We need the link between a toy robot's right leg and its pelvis. It swings ±10° with the leg, makes the other leg swing back, and moves the arm.

Datum: hip axis and body's middle plane; distances outward.

- Pelvis: wall 19 to 20.8, bore 15.2 mm; thrust ribs at 18.3.
- Hip pin: 4 mm.
- Leg pad at 21.5, 2.1 thick: 3 mm holes 4.5 ahead, 2.6 up and down; 2.4 mm screw holes 4.8 up and down; a cable window 1.2 to 6.1 behind, 6.2 high. A 5.8 × 4.5 mm plug passes before the pin.
- Rocker: 3.6 mm thick, 13.5 up, turning about a vertical axis in the middle plane; its 8.15 mm fork spans 13.4 to 17.1.
- Arm rod: 12.6 to 15, with a 4.8 mm eye 20 behind; it takes 6 N. A 2.2 × 5 mm screw with a 6.5 mm washer head keeps it on.

The leg brings up to 0.33 N m. 100,000 a year, greased, no upkeep.

Four jobs meet on one axis, so I put them in a single acetal moulding, which runs well against plastic and steel.

A 17.4 mm disc, 2.5 thick, carries a 15 mm journal in the pelvis bore with 0.2 mm of play. A 4.6 mm peg on a 20 mm lever takes the arm rod.

The rocker turns about another axis, so a flat tooth would jam. I use a 3.6 mm slice of an 8 mm ball, which can tilt in its fork. The leg's torque loads it with 0.33 / 0.0135 = 24 N. At the disc's rim its web is 9 mm wide, and the bending stress is about 2.4 MPa.

Screws alone would let the leg creep round. Two 3.06 mm dowels press into the leg's holes, 5.2 mm apart. The hip pin has play, so the dowels take the torque between them: each carries 0.33 / 0.0052 = 63 N, or 8.6 MPa in shear, where acetal stands about 50.

The cable window runs into the pin's bore. That is why the plug must go first; afterwards 4.1 mm remains for the wires.

CAD program (FreeCAD, mm):

```python
"""Hip crank right, drawn as the left one and mirrored.

The hip axis runs along x at y = 0, z = 143, and the body's middle plane is x = 0. In the result, outward is -x, ahead is -y and up is +z.
"""

import math
import FreeCAD as App
import Part
from FreeCAD import Vector

PLAY = 0.25  # running fit of mouldings
PIN_PLAY = 0.12
LEAD = 0.3  # lead-in chamfers
LEG_X = 41.5
HIP_Z = 143
CRANK = 20  # lever of the arm rod's peg
X, Y = Vector(1, 0, 0), Vector(0, 1, 0)


def polar(r, angle):
    return r * math.cos(math.radians(angle)), r * math.sin(math.radians(angle))


def both(points):
    """An outline that is symmetric about y = 0, from its right side going up."""
    return [*points, *((-y, z) for y, z in points[::-1])]


def prism(points, start, end):
    """An outline (y, z) drawn along x from start to end."""
    corners = [Vector(start, y, z) for y, z in points]
    return Part.Face(Part.makePolygon(corners + corners[:1])).extrude(X * (end - start))


def rounded_rect(x, y0, y1, z0, z1, r, grow=0):
    """A rectangular wire across x with round corners, each side moved outward by grow."""
    centres = [(y1 - r, z1 - r), (y0 + r, z1 - r), (y0 + r, z0 + r), (y1 - r, z0 + r)]
    arcs = []
    for k, (y, z) in enumerate(centres):
        spots = [polar(r + grow, 90 * k + a) for a in (0, 45, 90)]
        arcs.append([Vector(x, y + dy, z + dz) for dy, dz in spots])
    edges = []
    for arc, following in zip(arcs, arcs[1:] + arcs[:1]):
        edges.append(Part.Arc(*arc).toShape())
        edges.append(Part.LineSegment(arc[2], following[0]).toShape())
    return Part.Wire(edges)


def rod(at, d, start, end):
    """A round bar or hole along x."""
    return Part.makeCylinder(d / 2, end - start, Vector(start, *at), X)


def bore(at, d, mouth, end, lead=LEAD):
    """A hole along x with a lead-in at its mouth."""
    cone = Part.makeCone(d / 2 + lead + 0.1, d / 2, lead + 0.1, Vector(mouth - 0.1, *at), X)
    return cone.fuse(rod(at, d, mouth + lead, end))


def peg(at, d, root, tip, lead=LEAD):
    """A round bar along x with a lead-in at its tip."""
    way = math.copysign(1, tip - root)
    bar = Part.makeCylinder(d / 2, abs(tip - root) - lead, Vector(root, *at), X * way)
    return bar.fuse(Part.makeCone(d / 2, d / 2 - lead, lead, Vector(tip - way * lead, *at), X * way))


def mirrored(shape):
    return shape.mirror(Vector(0, 0, 0), X)


SMALL_PILOT = 1.8
JOURNAL_D = 15
HIP_PIN_D = 4
ROCKER_Z = 156.5
HIP_PAD_X, HIP_FLOOR_X, CRANK_PCD = 20, 17.9, 9.6
HIP_CRANK_X = (15.3, 17.8)
ROD_X = (12.6, 19.2)
CRANK_PEG = 4.6
CRANK_SCREWS = [(0, HIP_Z + s * CRANK_PCD / 2) for s in (1, -1)]
CRANK_DOWELS, DOWEL_D, DOWEL_FIT = [(y, HIP_Z + z) for y, z in (polar(5.2, a) for a in (150, 210))], 3, 0.06  # pressed into the leg, they clock the crank and carry its torque
PLUG_WAY = (1.2, 6.1, HIP_Z - 3.1, HIP_Z + 3.1, 0.6)
TOOTH_X, TOOTH_D, TOOTH_T = 16, 8, 3.6  # each hip crank's tooth for the rocker is a slice of a ball


def make_hip_crank_left():
    hip, eye, (x0, x1), end = (0, HIP_Z), (CRANK, HIP_Z), HIP_CRANK_X, LEG_X - HIP_PAD_X
    blade = (TOOTH_X - TOOTH_T / 2, TOOTH_X + TOOTH_T / 2)

    arm = prism([(4, HIP_Z - 6), (CRANK + 3.4, HIP_Z - 3.2), (CRANK + 3.4, HIP_Z + 3.2), (4, HIP_Z + 6)], x0, x1)
    arm = arm.makeFillet(3.2, [e for e in arm.Edges if e.BoundBox.XLength > 1 and e.CenterOfMass.y > CRANK])

    ball = Part.makeSphere(TOOTH_D / 2)
    ball.Placement = App.Placement(Vector(TOOTH_X, 0, ROCKER_Z), App.Rotation(Y, 90))
    tooth = ball.common(Part.makeBox(TOOTH_T, 18, 170 - HIP_Z, Vector(blade[0], -9, HIP_Z)))
    web = prism(both([(6.6, HIP_Z + 4), (3.5, ROCKER_Z - 2.6), (3.3, ROCKER_Z)]), *blade)  # web under the tooth

    crank = rod(hip, 17.4, x0, x1).multiFuse([
        arm,
        rod(hip, JOURNAL_D, x1, end),
        peg(eye, CRANK_PEG, x0, ROD_X[0] - PLAY, 0.2),
        *(peg(at, DOWEL_D + DOWEL_FIT, end, LEG_X - HIP_FLOOR_X, 0.2) for at in CRANK_DOWELS),
        tooth,
        web,
    ]).removeSplitter()

    grow = 15 * math.tan(math.radians(0.1))
    plug_way = Part.makeLoft([rounded_rect(10, *PLUG_WAY), rounded_rect(25, *PLUG_WAY, grow)], True, True)
    holes = [
        bore(hip, HIP_PIN_D + PIN_PLAY, x0, 25),
        plug_way,
        *(rod(at, SMALL_PILOT, 10, 25) for at in (eye, *CRANK_SCREWS)),
        rod((-CRANK_PCD / 2, HIP_Z), 3, 10, end - 1.6),  # cored
    ]
    for hole in holes:
        crank = crank.cut(hole)
    return crank.removeSplitter()


shape = make_hip_crank_left()

result = mirrored(shape)
Part.show(result)
```
